- Closes a small opening in a robot's connector plate and carries the battery board behind it, so that both come out in one piece.
- Datum: the opening's centre. It is 124 × 104 mm, with four M4 threads at (±68, ±58) in the plate round it.
- Board: 110 × 90 mm, on four M3 standoffs at (±50, ±40), 10 mm long.
- Free room on the plate's front: 170 × 150 mm, between a socket's lever and the air fittings.
- A 2 mm rubber gasket lies between cover and plate; IP54.
- Opened every few years by a fitter, with the robot's plugs left in.
- Load: the board's weight and the gasket's push.
- 200 a year.

One flat plate can be both lid and board carrier. It is cut by laser from 3 mm mild steel, tumbled and powder coated. Between screws that stand 136 mm apart, that thickness is too little for a gasket of solid rubber. To squeeze one by a fifth, 0.4 mm, takes some 0.7 MPa, or 9 N on each millimetre of a side 13 mm wide, and that would bow the cover by 1.3 mm. The long sides would hardly be pressed in their middle, and IP54 wouldn't be met there. So the gasket's designer is asked to cut it from soft closed-cell sponge rubber, also 2 mm thick. Squeezed as far, that pushes back with about 0.05 MPa. The cover then bows by only 0.1 mm, and the gasket is still squeezed by 0.3 mm in the middle of the long sides. The gasket's screw holes are asked for at 9.5 mm, to take two M4 washers each, 0.8 mm thick and 9 mm wide. These stop the cover 1.6 mm from the plate, so the screws can be drawn tight without crushing the sponge.

The cover measures 150 × 130 mm. It laps the opening by 13 mm on every side, which gives the gasket a full frame, and leaves 10 mm to each side of the free room for fingers.

Four 4.5 mm holes take the cover's screws. Four 3.4 mm holes, inside the opening, take the screws of the standoffs. The board hangs in the middle of the opening, so it passes with 7 mm all round when the cover is pulled straight out.

The part in build123d (millimetres):

```python
"""Battery cover."""

import math
from typing import NamedTuple
from build123d import *

SHEET = 3
DRILL_POINT = 118
PITCH = {3: 0.5, 4: 0.7, 5: 0.8, 6: 1, 8: 1.25, 10: 1.5, 12: 1.75, 16: 2, 20: 2.5}
CLEAR = {3: 3.4, 4: 4.5, 5: 5.5, 6: 6.6, 8: 9, 10: 11, 12: 13.5, 16: 17.5}


def grid(width, height, x=0, y=0):
    return [(x + i * width / 2, y + j * height / 2) for i in (-1, 1) for j in (-1, 1)]


def corners_cut(corners):
    """For each corner (u, v) or (u, v, radius): where its arc begins, its middle and its end."""
    arcs = []
    for before, here, after in zip([corners[-1], *corners], corners, [*corners[1:], corners[0]]):
        at = Vector(here[:2])
        a, b = ((Vector(other[:2]) - at).normalized() for other in (before, after))
        radius, half = abs(here[2]) if len(here) > 2 else 0, math.radians(a.get_angle(b)) / 2
        leg = radius / math.tan(half)
        arcs.append((at + a * leg, at + (a + b).normalized() * (radius / math.sin(half) - radius) if radius else at, at + b * leg))
    return arcs


def outline(corners, plane=Plane.XY):
    """A closed outline through corners (u, v) or (u, v, radius); a radius under 0 gives a chamfer."""
    if sum(a[0] * b[1] - b[0] * a[1] for a, b in zip(corners, [*corners[1:], corners[0]])) < 0:
        corners = corners[::-1]
    arcs, edges = corners_cut(corners), []
    for k, (start, middle, end) in enumerate(arcs):
        following = (k + 1) % len(arcs)
        if (arcs[following][0] - end).dot(Vector(corners[following][:2]) - Vector(corners[k][:2])) <= 0:
            raise ValueError(f"no room for the radii between {corners[k]} and {corners[following]}")
        if (end - start).length:
            edges.append(Edge.make_three_point_arc(start, middle, end) if corners[k][2] > 0 else Edge.make_line(start, end))
        edges.append(Edge.make_line(end, arcs[following][0]))
    return plane.from_local_coords(Face(Wire(edges)))


def turned(corners, at=Plane.XY):
    """A solid of revolution about the z of a plane, from corners (radius, z) or (radius, z, fillet)."""
    with BuildPart() as solid:
        revolve(outline(corners, Plane(at.origin, x_dir=at.x_dir, z_dir=-at.y_dir)), Axis(at.origin, at.z_dir))
    return solid.part


class Holes(NamedTuple):
    """Like holes in one face, which looks at the drill. With thread, d is the thread's size and depth that of its core hole."""
    face: Plane
    spots: list
    d: float
    depth: float
    thread: float = 0
    reamed: bool = False
    fine: float = 0  # pitch, if it isn't coarse

    @property
    def pitch(self):
        return self.fine or PITCH[self.d]

    @property
    def drill(self):
        return round(self.d - self.pitch + 0.001, 1) if self.thread else self.d

    def places(self, lift=0):
        return [self.face.location * Pos(u, v, lift) for u, v in self.spots]

    def cutters(self):
        r, core, tip = self.d / 2, self.drill / 2, self.drill / 2 / math.tan(math.radians(DRILL_POINT / 2))
        thread = [(r, -self.thread), (core, -self.thread)] if self.thread else []
        hole = turned([(0, 0.5), (r, 0.5), *thread, (core, -self.depth), (0, -self.depth - tip)])
        return [hole.moved(place) for place in self.places()]

    def threads(self):
        return [{"male": False, "d": self.d, "pitch": self.pitch, "from": list(p.position), "to": list((p * Pos(0, 0, -self.thread)).position)}
                for p in self.places()] if self.thread else []


def cutters(*features):
    return [c for f in features for c in (f.cutters() if isinstance(f, Holes) else [f.cutter()])]


class Plate(NamedTuple):
    """A flat piece: its laser-cut outline, and the holes that are drilled afterwards."""
    shape: Sketch
    thick: float
    holes: list = []


def blank(edge, spots=(), d=0, windows=()):
    with BuildSketch() as sketch:
        add(edge)
        for spot in spots:
            with Locations(spot):
                Circle(d / 2, mode=Mode.SUBTRACT)
        for window in windows:
            add(window, mode=Mode.SUBTRACT)
    return sketch.sketch


def card(width, height, corner, x=0, y=0):
    return outline([(x + i * width / 2, y + j * height / 2, corner) for i, j in ((-1, -1), (1, -1), (1, 1), (-1, 1))])


def disc(d, x=0, y=0):
    return Face(Wire.make_circle(d / 2, Plane((x, y, 0))))


BOARD_POSTS = (100, 80)
BATTERY_SIZE = (150, 130)
BATTERY_SPOTS = grid(136, 116)
BATTERY_COVER = Plate(blank(card(*BATTERY_SIZE, 7), BATTERY_SPOTS, CLEAR[4], [disc(CLEAR[3], *at) for at in grid(*BOARD_POSTS)]), SHEET)
size = BATTERY_COVER

with BuildPart() as piece:
    extrude(size.shape, size.thick)
    if size.holes:
        add(cutters(*size.holes), mode=Mode.SUBTRACT)

result = piece.part
```
